A welding press stands on a deck plate over two beams that cross a steel cabinet frame, and this part is one of those beams. It fits between two side tubes 960 mm apart and 60 mm high, level with their tops. Measured along its centreline from the left end, M12 bolts rise into the press's foot at 55 and 285 mm, each through a 12 mm steel pad on the beam. The deck also rests on it at 580 mm. At full weld force the press pulls up with 3.0 kN at 285 mm, while 1.5 kN presses down at 55 mm and again at 580 mm. The bolts, with 18 mm heads, go in from below. We need 60 a year.

The load is a bending moment of about 0.38 kN·m at the 285 mm bolt, and the beam has to be welded into a steel frame. I saw it from the frame's own S235 box tube, 50 mm wide, 60 mm high and 2 mm in the wall, so that its top comes level with its neighbours. With both bolt holes taken out, the section at 285 mm carries about 70 MPa, well below the steel's 235 MPa.

A bolt clamped through the whole tube would squeeze its thin walls together. So the lower wall has 20 mm holes that let the heads pass, and the upper wall has 13.5 mm holes under which they bear. The pad above backs the 2 mm wall there. The tube is cut square to 960 mm, drilled, and coated with the frame.

The model, in CadQuery:

```python
"""Cross tube, drawn along z from its left end, with its top toward +y. The pedestal's bolts go in through its lower wall, and bear under its upper wall."""

import cadquery as cq

CLEAR = {3: 3.4, 4: 4.5, 5: 5.5, 6: 6.6, 8: 9, 10: 11, 12: 13.5}
BASE_L = 1060
TUBE_W, TUBE_H, TUBE_WALL, TUBE_R = 50, 60, 2, 3
CROSS_YS = (500, 700)  # cross tubes under the press
PRESS_X = 265
PRESS_Y = 600
PEDESTAL_BOLTS = [(x, y - PRESS_Y) for x in (-160, 70) for y in CROSS_YS]


def tube(length, wall=TUBE_WALL):
    """A frame tube along z."""
    outer = cq.Workplane("XY").rect(TUBE_W, TUBE_H).extrude(length).edges("|Z").fillet(TUBE_R)
    inner = (
        cq.Workplane("XY")
        .rect(TUBE_W - 2 * wall, TUBE_H - 2 * wall)
        .extrude(length)
        .edges("|Z")
        .fillet(TUBE_R - wall)
    )
    return outer.cut(inner)


LONG_SPAN = BASE_L - 2 * TUBE_W

places = [PRESS_X + x - TUBE_W for x in sorted({x for x, _ in PEDESTAL_BOLTS})]

result = tube(LONG_SPAN)
for s, d in ((1, CLEAR[12]), (-1, 20)):
    holes = (
        cq.Workplane("XZ", origin=(0, s * TUBE_H / 2, 0))
        .pushPoints([(0, z) for z in places])
        .circle(d / 2)
        .extrude(s * TUBE_WALL)
    )
    result = result.cut(holes)
```
